In a pipette, this part holds the motor and a lead nut's upper bearing above the drive's frame. From the frame's flat top and the upright 3 mm spindle's axis, it locates a 9 x 3 mm bearing with its top at 9 mm, pushed up with 65 N; a motor with its face at 10 mm, 9.9 mm to the rear, with a 3.96 mm boss and M1.6 holes 4.5 mm to each side; and an optical fork, 10 wide, 4 high and 8 deep, centred at 16.5 mm astride the spindle, open to the rear, with its closed end 6 mm in front of the axis. The frame has four 2 mm holes for 1.7 x 8 mm tapping screws, 8.1 mm sideways and 7.1 mm fore and aft, and curved walls left and right, 2 mm high with 8.87 mm outer radius; 22.6 x 8 mm slots in the handle steady it at 7.85 to 10.15 mm; a 16.9 mm gear turns at 2.5 to 5.5 mm, its pinion behind; we need 20,000 a year.

The part has to keep the motor, the bearing and the frame in line, because the gears mesh only at the right distance. I mould it in glass-filled PA6: it is stiff, and 20,000 a year pays for a tool that forms every seat in one piece.

Four posts, 8 mm tall, stand on the frame round the gear. Screws come up through the frame into their cored holes, and each takes 65 / 4 = 16 N. Between the posts, two curved walls fit closely round the frame's walls and centre the plate. They leave front and rear open, so the pinion can reach the gear.

The bearing sits 3 mm deep under a lip 1 mm thick. Its thrust shears that lip with 65 / (π x 9 x 1) = 2.3 MPa. The lip is 0.6 mm wide, so it touches only the outer ring.

A 4 mm hole centres the motor's boss. Above the 2 mm deck, a U-shaped wall carries the fork on ledges and leaves the spindle's path free. Two ears on the deck enter the handle's slots.

The model, in CadQuery:

```python
"""Motor plate. Stands on four posts round the thrust bearing; the walls between them centre it on the frame. Z = 0 is the deck's underside, 8 mm above the frame's flat top."""

import math

import cadquery as cq

DRAFT = 0.6
PILOT_D = 1.4
RISE = 14
MODULE = 0.3
PINION_TEETH = 11
GEAR_TEETH = 55
MOTOR_Y = MODULE * (PINION_TEETH + GEAR_TEETH) / 2
MOTOR_SCREW_X = 4.5
BEARING_D = 9
BEARING_W = 3
NUT_MIDDLE = 4
HEAD_Z = 6.5
HEAD_L = 11
SPINDLE_L = 43
NUT_Z, HOME_Z = HEAD_Z + HEAD_L + RISE + 0.5, HEAD_Z + SPINDLE_L
NUT_L = 2 * BEARING_W + NUT_MIDDLE
PLATE_T, TRAY_Z, PLATE_Z, EAR_X, EAR_Y, REGISTER_R = 2, NUT_Z - 1, NUT_Z + NUT_L - 1, 11.3, 4, 8.87
POSTS = [(x, y) for y in (-7.1, 7.1) for x in (-8.1, 8.1)]
HOME_FORK, HOME_FORK_Y = (10, 4, 8), -6


def sector(r0, r1, middle, half):
    def at(r, angle):
        return r * math.cos(math.radians(angle)), r * math.sin(math.radians(angle))

    return (
        cq.Workplane("XY")
        .moveTo(*at(r0, middle - half))
        .lineTo(*at(r1, middle - half))
        .threePointArc(at(r1, middle), at(r1, middle + half))
        .lineTo(*at(r0, middle + half))
        .threePointArc(at(r0, middle), at(r0, middle - half))
        .close()
    )


def both_sides(half):
    return [*half, *((-x, y) for x, y in reversed(half) if x)]


def deck_outline():
    """The deck's outline, with its two ears."""
    points = both_sides([(4.3, -7.4), (5.9, -9), (10, -9), (10, 8.9), (4.5, 15.6)])
    return (
        cq.Sketch()
        .polygon([*points, points[0]])
        .vertices()
        .fillet(1.9)
        .reset()
        .rect(2 * EAR_X, 2 * EAR_Y)
        .clean()
    )


tall, (wide, thick, long) = PLATE_Z - TRAY_Z - PLATE_T, HOME_FORK
ledge = HOME_Z - thick / 2 - PLATE_Z

part = cq.Workplane("XY").placeSketch(deck_outline()).extrude(PLATE_T)
part = part.union(cq.Workplane("XY").circle((BEARING_D + 2.6) / 2).extrude(1 - BEARING_W))
part = part.union(cq.Workplane("XY").pushPoints(POSTS).circle(1.85).extrude(-tall, taper=DRAFT))
for middle in (0, 180):
    part = part.union(sector(REGISTER_R - 0.07, REGISTER_R + 1.1, middle, 41).extrude(-tall, taper=DRAFT))

# seat for the home sensor
seat = (
    cq.Workplane("XY", origin=(0, 0, PLATE_T))
    .polyline(
        both_sides(
            [
                (wide / 2 + 1.1, HOME_FORK_Y - 1.1),
                (wide / 2 + 1.1, HOME_FORK_Y + long),
                (wide / 2 - 0.9, HOME_FORK_Y + long),
                (wide / 2 - 0.9, HOME_FORK_Y + 1),
            ]
        )
    )
    .close()
    .extrude(ledge + thick / 2 - PLATE_T, taper=DRAFT)
)
fork = (
    cq.Workplane("XY")
    .box(wide + 0.1, long + 0.05, thick, centered=(True, False, False))
    .translate((0, HOME_FORK_Y - 0.05, ledge))
)
part = part.union(seat).cut(fork)

part = part.cut(cq.Workplane("XY", origin=(0, 0, -BEARING_W)).circle(BEARING_D / 2).extrude(BEARING_W + 1))
part = part.cut(cq.Workplane("XY").circle((BEARING_D - 1.2) / 2).extrude(PLATE_T))
part = part.cut(
    cq.Workplane("XY")
    .pushPoints([(0, MOTOR_Y)])
    .circle(2)
    .extrude(PLATE_T)
)
part = part.cut(
    cq.Workplane("XY")
    .pushPoints([(-MOTOR_SCREW_X, MOTOR_Y), (MOTOR_SCREW_X, MOTOR_Y)])
    .circle(0.9)
    .extrude(PLATE_T)
)

pilot = cq.Solid.makeCone(PILOT_D / 2 + 0.02, PILOT_D / 2 - 0.07, tall + PLATE_T, cq.Vector(0, 0, -tall))
for x, y in POSTS:
    part = part.cut(cq.Workplane(obj=pilot.translate(cq.Vector(x, y, 0))))

result = part
```
